For the small hydraulic plunger that presses a measuring wheel onto the stem, we need the eye that joins its rod to the swing arm.

From the pin's centre: the pin is 12 mm in nominal diameter, turned to 11.8 mm for play, and sits in a fork with a 22 mm slot. The slot's floor is 30 mm away. On the other side the rod begins at 22 mm, with a 20 mm round foot that is chamfered for welding.

The plunger is 16 mm in diameter and sees up to 200 bar. It only pushes. The arm swings 20 degrees, back and forth with every bump of the bark. Make 300 a year.

The push is 201 mm² × 20 MPa = 4.0 kN, which is little for any steel eye. The fork and the rod set most of the size.

I take 20 mm S355 plate. It leaves 1 mm each side in the slot and matches the rod's 20 mm foot. On the pin it gives 4,000 / (12 × 20) = 17 MPa. That is little for a joint at rest, but too much for soft steel that rubs dry on steel at every bump. A plain 12 mm bore without grease would gall and wear. So the bore is 14 mm H7 and takes a wrapped composite bush 12 × 14 × 20, which runs dry and is pressed in after reaming; 13 mm of steel is left round it.

The outline is cut by laser: a 20 mm radius round the pin, 10 mm clear of the slot's floor, and a flat neck 22 mm from the centre. The neck is 26 mm wide, 3 mm more than the rod on each side, so the weld has a ledge to sit on. The bore is reamed after welding, to stay square to the rod.

The part in build123d (millimetres):

```python
"""Strut eye."""

import math
from build123d import *

LEAD_IN = 0.5
STRUT_BUSH = 14  # outside of the composite bush 12 x 14 x 20, pressed in after reaming
STRUT_EYE_T = 20
STRUT_EYE_R = 20
STRUT_NECK = 22
EYE = "eye"


def outline(*corners):
    """A closed outline: (x, y) is a sharp corner, (x, y, r) a rounded one, (x, y, r, EYE) a circle that it wraps."""
    if sum(a[0] * b[1] - a[1] * b[0] for a, b in zip(corners, corners[1:] + corners[:1])) < -1e-6:
        corners = corners[::-1]

    def tangents(circles):
        for (a, ra), (b, rb) in zip(circles, circles[1:] + circles[:1]):
            angle = math.atan2((b - a).Y, (b - a).X) - math.asin((rb - ra) / (b - a).length)
            left = Vector(-math.sin(angle), math.cos(angle))
            yield a - left * ra, b - left * rb

    circles = [(Vector(c[0], c[1]), c[2] if len(c) == 4 else 0) for c in corners]
    ways = [(end - start).normalized() for start, end in tangents(circles)]
    for k, corner in enumerate(corners):
        if len(corner) == 3:
            u, v = -ways[k - 1], ways[k]
            inward = (u + v).normalized() * (corner[2] / math.sin(math.radians(u.get_angle(v)) / 2))
            circles[k] = (circles[k][0] + inward, math.copysign(corner[2], v.cross(u).Z))
    runs, edges = list(tangents(circles)), []
    for (start, end), (following, _) in zip(runs, runs[1:] + runs[:1]):
        edges.append(Edge.make_line(start, end))
        if (following - end).length > 1e-6:
            edges.append(Edge.make_tangent_arc(end, (end - start).normalized(), following))
    return Face(Wire(edges))


def bored(d, t, *points):
    """Holes H7 through a plate of thickness t, with a lead-in."""
    with Locations(*[(*p, t) for p in points]):
        CounterSinkHole(d / 2, d / 2 + LEAD_IN, counter_sink_angle=90)


with BuildPart() as part:
    extrude(outline((0, 0, STRUT_EYE_R, EYE), (STRUT_NECK, -13), (STRUT_NECK, 13)), STRUT_EYE_T)
    bored(STRUT_BUSH, STRUT_EYE_T, (0, 0))

result = part.part
```
